The front axle of a 14.5 kg robotic mower rocks on this pin and hangs from it.

- Datum: middle of the axle, along the pin.
- Two bracket legs, each 2.5 mm thick, have their inner faces 15.2 mm either side of the middle. The pin lies in upright slots in them, 8.15 mm wide, and slides 5 mm down when the mower is lifted.
- Between the legs the axle turns on it in two bushes, 8.1 mm bore, from 6 to 15 mm either side of the middle. The swing is 3.8° each way.
- Load: three times the mower's weight for knocks, 430 N across the pin. The bushes' flanges take the thrust along it.
- It goes in from one side and must come out again for service.
- No end may reach beyond 25 mm from the middle.
- Wet grass and fertiliser. 30,000 a year.

Slots and bushes both call for an 8 mm shank. Strength is no problem: each leg takes 215 N about 6 mm from the middle of its bush, so the bending stress is 215 × 6 / 50 = 26 MPa.

Corrosion matters more. Plating would wear off where the pin slides in the slots, so it is stainless steel 304. Cold heading forms the head from wire with hardly any waste, and the groove is rolled.

The head is 12 mm across and 2 mm thick, too wide for the slot. At the other end a groove of 7 mm diameter takes an E-clip, which comes off with a screwdriver. Between head and groove are 35.7 mm, 0.3 mm more than over the legs, so the pin can slide. The groove lies outside the legs, where there is no bending. From the head's face to the tip it measures 40.7 mm.

The part in CadQuery (millimetres):

```python
"""Axle pin. z = 0 under the head, the shank toward -z; the middle of the axle lies at z = -17.85."""

import cadquery as cq

AXLE_PIN_D = 8
BRACKET_T = 2.5
BRACKET_INNER = 15.2

AXLE_CLIP = (7, 14, 0.9)
AXLE_GRIP = 2 * (BRACKET_INNER + BRACKET_T) + 0.3
d = AXLE_PIN_D
grip = AXLE_GRIP
e_clip = AXLE_CLIP

r, groove, behind, end = d / 2, e_clip[0], -grip - e_clip[2] - 0.05, -grip - 3
pin = (
    cq.Workplane("XZ")
    .polyline([
        (0, 2), (r + 2, 2), (r + 2, 0), (r, 0),
        (r, -grip), (groove / 2, -grip), (groove / 2, behind), (r, behind),
        (r, end + 0.5), (r - 0.5, end), (0, end),
    ])
    .close()
    .revolve(360, (0, 0), (0, 1))
    .faces(">Z").edges().fillet(0.5)
)

result = pin
```
